- A hand-turned lifting arm slews on a fixed column. This part gives its parking brake a track and carries the adjustable end stops.
- It sits on a fixed round housing: a neck of 156 mm diameter above a narrow shoulder. All radii are from that axis.
- The brake's two pads, 38 mm in diameter, grip it from above and below at radius 188. Open, they stand 13.5 mm apart.
- The caliper's guide pins, 20 mm thick, pass outside it; their nearest side is at radius 234.
- A finger 44.45 mm square turns with the arm at radius 140, 6 mm above the part. It must meet M16 screws that can be moved in steps of 30 degrees.
- Brake torque 270 N m. A 200 N push at 2.3 m puts about 3.2 kN on one stop.
- Coolant mist; 60 a year.

Everything here happens in one plane, so a flat ring is enough: S235 plate, 9.53 mm thick, laser-cut with all its holes. That leaves 4 mm between the open pads for running clearance.

The pads sweep from radius 169 to 207. An outside diameter of 450 leaves 18 mm of rim beyond them and still clears the guide pins by 9 mm. The bore is 156.4, which drops over the neck and is welded there. A push against a stop loads that weld more than the brake's 270 N m does: 200 × 2.3 = 460 N m, which is still only 460 / 0.078 = 5.9 kN along a seam about 490 mm long.

Twelve 18 mm holes on radius 144 give the 30 degree steps. They lie in the finger's path, and their outer edges end at 153, so a stop screw's 24 mm head stays 13 mm inside the pads' track. A stop's 3.2 kN presses its hole with 3,200 / (16 × 9.53) = 21 MPa.

The model, in CadQuery:

```python
"""Slew disc."""

import math
import cadquery as cq

T10 = 9.53
CLEAR = {4: 4.5, 5: 5.5, 6: 6.6, 8: 9, 10: 11, 12: 13.5, 14: 15.5, 16: 18}
WELD_PLAY = 0.4  # on the diameter of a cut hole that is welded round a tube
FLANGE_ANGLES = [22.5 + 45 * k for k in range(8)]
HOUSING_NECK = 156  # the disc is welded down on the shoulder that this leaves
SLEW_DISC_D, SLEW_STOP_R = 450, 144
STOP_HOLE_ANGLES = [FLANGE_ANGLES[0] + 30 * k for k in range(12)]


def polar(radius, angles):
    return [(radius * math.cos(math.radians(a)), radius * math.sin(math.radians(a))) for a in angles]


def ring_plate(outside, inside, thickness, *patterns):
    """A round plate with a bore and patterns of (points, diameter)."""
    plate = cq.Workplane("XY").circle(outside / 2).circle(inside / 2)
    for points, d in patterns:
        plate = plate.pushPoints(points).circle(d / 2)
    return plate.extrude(thickness)


def make_slew_disc():  # the stops can be set in any of its holes
    return ring_plate(SLEW_DISC_D, HOUSING_NECK + WELD_PLAY, T10, (polar(SLEW_STOP_R, STOP_HOLE_ANGLES), CLEAR[16]))


result = make_slew_disc()
```
